This hub joins a motor's rotor, a slipping brake and an encoder ring to one hollow shaft that runs at 3,030 rpm. Take the shaft's end as datum, plus toward the encoder. The shaft is 23.97 mm outside and 20.5 mm inside, with a slot 3.1 mm wide and 5 mm deep in its end; a separate 17 mm tube passes through everything. The rotor, 42 mm bore, lies from −19.5 to +0.5. The brake pack, 30.2 mm bore and 42 mm outside, fills 4.6 to 9.0 and pushes with 240 N; its two bronze washers have flats 28.2 mm apart and must turn with the hub. The encoder ring, 28 mm bore and 3 mm thick, must run 0.5 mm below a read head at 16. The motor gives 2 Nm, a caught brake up to 2.6 Nm. Build 18,000 a year, for joints that must go together without press force on the shaft's bearings.

Everything here must run true to one bore, so the hub is turned from bar and the bore ground. 42CrMo4 steel expands like the shaft and rotor, which spares the glue lines, and bears a circlip groove.

The 24 mm bore slides on by hand with retaining compound. A shoulder inside stops on the shaft's end and so sets every height. A 3 mm cross pin at −2.5 drives through the shaft's slot: 2.6 Nm at about 11 mm radius is 240 N. The rotor is bonded on afterwards and shuts the pin in.

A 46 mm collar from 0.5 to 4.6 stops the rotor on one side and backs the brake's spring on the other. The 30 mm neck above it has two flats 28 mm apart, which turn the washers. A groove at 8.9 to 10.5 takes the circlip that holds the pack. The last 3 mm, up to 15.5, seat the encoder ring.

CAD program (build123d, mm):

```python
"""Large rotor hub. It slides onto the input shaft by hand, with retaining compound, and a cross pin drives it. Two flats on its neck drive the thrust washers. The shaft's end, the brief's datum, is at z = 4 here, and z points toward the encoder."""

from math import acos, copysign, hypot, sqrt, tan
from build123d import *

BOND = 0.03
RING_PLAY = 0.01
LEAD = 0.4
NUT = {5: (8, 4.7), 6: (10, 5.2)}  # ISO 4032: across flats, height
PLATE_T, BOARD_T, HEAD_T, AIR_GAP = 2, 1.6, 3, 0.5
DOWEL_FIT = 0.02
KEY_D = 3
KEY_SLOT_DEPTH = 5
TUBE_PRESS, TUBE_LIP = 0.02, 1  # output flange and encoder hub on the cable tube: interference on the radius, and the lip that each stops on
TAIL_FLANGE_T = 0.8
CLIP_PLAY = 0.1
STROKE = 3
GUARD_GAP = 1


def stacked(s):
    """Works a joint's levels out from its sizes. The origin is where joint axis (z, toward the cap) and side port (x) cross."""
    s.deck = s.floor + s.floor_t
    s.race_z = s.floor - s.hat_t - s.race_w
    s.spline_top = s.spline_z + s.spline_w
    s.front_z = s.spline_z - 1 - s.bearing_w
    s.front_seal_z = s.front_z - s.preload_gap - s.seal_w
    s.rear_z = s.floor + 0.5
    s.rear_seal_z = s.rear_z + s.bearing_w + 0.5
    s.boss_top = s.rear_seal_z + s.seal_w + 1.2
    s.stator_top = s.stator_z + s.stack
    s.hub_z = s.stator_z - 0.5
    s.shaft_z, s.shaft_top = s.front_seal_z + 0.5, s.key_z + KEY_SLOT_DEPTH / 2
    s.spring_z = s.star_z - s.washer_t - s.spring_gap
    s.clip_z = s.star_z + s.star_t + s.washer_t
    s.pin_top = s.star_z + STROKE - 1
    s.pin_z = s.pin_top - s.pin_length
    s.plate_top = s.plate_z + PLATE_T
    s.nose_z = s.plate_z - NUT[s.coil_nose][1] - 0.8
    s.hub_top = s.plate_z - HEAD_T - AIR_GAP
    s.code_z = s.plate_top + HEAD_T + AIR_GAP
    s.board_z = s.plate_top + s.standoff
    s.board_top = s.board_z + BOARD_T
    s.tube_z, s.tube_top = s.flange_hub + TUBE_LIP, s.code_z + s.code_t
    s.tube_seat = s.tube_r - RING_PLAY - TUBE_PRESS
    s.tail_top = s.plate_top + TAIL_FLANGE_T
    s.guard_r, s.guards = s.star_tip + GUARD_GAP, {0: s.ring_top + 0.5, 270: s.star_z - 0.2}  # angle: lower edge
    s.wire_pitch = s.wire_d + 0.2
    s.out_seat = s.spline_top + s.out_grip - s.out_length
    s.notch_r = s.riser_r - 3.5
    return s


@stacked
class LARGE:
    name, torque, rated = "Large", 150, 120
    r, mouth, port, pitch, crotch, blend = 58, -65, 59, 137.8, (0.8, 0.8), 26
    rim, slope, crown, tilt, dome, bead_h, pads = 38, 22.5, 69, 10, 600, 5, ()
    post_r, posts = 49, {45: 25, 135: 15, 225: 15, 315: 25}  # cap screws: angle, length of the top standoff
    band_t, band_w = 1.5, 13.5
    port_face, port_bore, spoke_top, eye_r, port_wall = 65, 40.5, 60, 13, 2.4
    spokes = (30, 90, 150, 210, 270, 330)
    floor, floor_t, boss_r, ring_top, plate_z, plate_dowels = -30, 6, 21.5, 3, 23, (67.5, 247.5)
    gear_r, hat_t, race_w, race_r, race_bore = 55, 3, 21, 45, 34  # size 25 strain wave gear
    spline_z, spline_w, spline_r, spline_pilot, tooth_r = -58, 9, 42.5, 3, 31.5
    screw, screws, gear_circle, gear_length, out_circle, out_length, out_grip = 4, 12, 51, 30, 37.5, 25, 7
    flange_face, flange_hub, flange_r = -72.8, -81.8, 45.5
    bearing, journal_r, inner_r, bearing_r, bearing_w, seal_r, seal_w = "6805", 12.5, 14.4, 18.5, 7, 16, 4
    preload_strip, preload_gap, preload_free = 0.5, 2.3, 4  # 170 N on the input bearings, against the gear's thrust of 120 N at peak torque
    shaft_bore, cam_r, collar_r, press, tube_r, tube_bore = 10.25, 13.5, 14.25, 0.025, 8.5, 7
    key_z, key_length, tail, tail_inner, tail_r = 1.5, 10, "F6703", 9.6, 11.5
    stator_r, stator_bore, stator_z, stack, turns, rotor_bore = 42.5, 26, -15.5, 20, 5, 21
    star_z, star_t, star_bore, star_ring, star_tip, arm_root, arm_tip, arm_blend = 10.5, 1.5, 15, 21, 45, 13, 3.5, 16  # 18 g, 0.6 J at full speed
    washer_t, clip_t, clip_w, clip_groove = 1, 1.5, 3.5, 14.3  # DIN 471 30
    # Bronze on steel, dry, at friction 0.15 to 0.3: the star slips at 130 to 260 Nm at the joint; the loaded arm asks 113, and the gear bears 369 for a moment.
    spring_t, spring_gap, spring_free = 0.6, 0.9, 1.55  # disc spring, 240 N on the flat of its curve
    brake_r, brake_angle, guide_w, pin_d, pin_head, pin_length, coil_r, coil_h, coil_nose = 47.5, 165, 10.5, 6, 5.5, 23, 5.5, 18, 6
    code_bore, code_r, code_t, head_r, head_w = 14, 22, 3, 32, 18
    standoff, disc_r, riser_r, wire_d, phase_d, phase_arch = 11, 53, 50.3, 2.4, 2, 13


ALONG_X = Rot(0, 90, 0)
BASE = (Align.CENTER, Align.CENTER, Align.MIN)


def spaced(count, first=0):
    return [first + 360 * k / count for k in range(count)]


def circle_of(r, z, angles):
    return [Rot(0, 0, a) * Pos(r, 0, z) for a in angles]


def contour(corners):
    """Corners (u, v), (u, v, chamfer) or (u, v, 0, radius) of a closed outline, as (u, v, radius of the arc that ends there; + turns left)."""
    points = []
    for before, corner, after in zip(corners[-1:] + corners, corners, corners[1:] + corners):
        u, v, cut, radius = (*corner, 0, 0)[:4]
        if not (cut or radius):
            points.append((u, v, 0))
            continue
        a, b = ([w / hypot(p[0] - u, p[1] - v) for w in (p[0] - u, p[1] - v)] for p in (before, after))
        cut = cut or radius / tan(acos(a[0] * b[0] + a[1] * b[1]) / 2)
        points += [(u + a[0] * cut, v + a[1] * cut, 0), (u + b[0] * cut, v + b[1] * cut, copysign(radius, a[1] * b[0] - a[0] * b[1]))]
    return points


def section(corners, plane=Plane.XY):
    points, edges = contour(corners), []
    for (u0, v0, _), (u1, v1, radius) in zip(points[-1:] + points, points):
        a, b = Vector(u0, v0), Vector(u1, v1)
        if radius:
            sag = copysign(abs(radius) - sqrt(radius ** 2 - (b - a).length ** 2 / 4), radius)
            edges.append(Edge.make_three_point_arc(a, (a + b) / 2 + Vector(v1 - v0, u0 - u1).normalized() * sag, b))
        else:
            edges.append(Edge.make_line(a, b))
    return plane * Face(Wire(edges))


def spun(profile):
    """The solid that a profile of (r, z) corners sweeps about z."""
    return Solid.revolve(section(profile, Plane.XZ), 360, Axis.Z)


def turned(profile, at=Pos(), mode=Mode.ADD):
    add(at * spun(profile), mode=mode)


def ring_profile(inner, outer, low, high, cut=0):
    return [(inner, low, cut if inner else 0), (outer, low, cut), (outer, high, cut), (inner, high, cut if inner else 0)]


def drilled(places, d, depth):
    """Holes that enter each place along its -z."""
    add([at * spun(ring_profile(0, d / 2, -depth, 0)) for at in places], mode=Mode.SUBTRACT)


def clip_groove(s):
    """The disc spring holds the circlip against the upper flank."""
    return s.clip_z - CLIP_PLAY, s.clip_z + s.clip_t


def rotor_hub_profile(s):
    """Seats for the magnet ring, the brake's friction stack with its circlip, and the motor encoder's ring. A shoulder in its bore stops on the shaft's end."""
    bore, seat, collar, washer, code = s.journal_r - 0.5, s.rotor_bore - BOND, s.rotor_bore + 2, s.spring_z, s.hub_top - s.code_t
    low, high = clip_groove(s)
    return [(bore, s.hub_z, 0.3), (seat, s.hub_z, LEAD), (seat, s.stator_top), (collar, s.stator_top), (collar, washer, LEAD), (s.star_bore, washer),
            (s.star_bore, low), (s.clip_groove, low), (s.clip_groove, high), (s.star_bore, high),
            (s.star_bore, code), (s.code_bore - BOND, code), (s.code_bore - BOND, s.hub_top, 0.3), (s.shaft_bore, s.hub_top), (s.shaft_bore, s.shaft_top), (bore, s.shaft_top)]


def key_hole(s):
    """Where the cross pin's hole starts, and its depth."""
    r = s.rotor_bore + 2 * (s.key_z > s.stator_top)
    return Pos(r, 0, s.key_z) * ALONG_X, r - s.shaft_bore


s = LARGE

with BuildPart() as hub:
    turned(rotor_hub_profile(s))
    with Locations(circle_of(s.code_bore + 2, s.spring_z, spaced(2, 90))):
        Box(4, 2 * s.star_bore, s.hub_top - s.spring_z, align=BASE, mode=Mode.SUBTRACT)
    at, depth = key_hole(s)
    drilled([at], KEY_D - DOWEL_FIT, depth)

result = hub.part
```
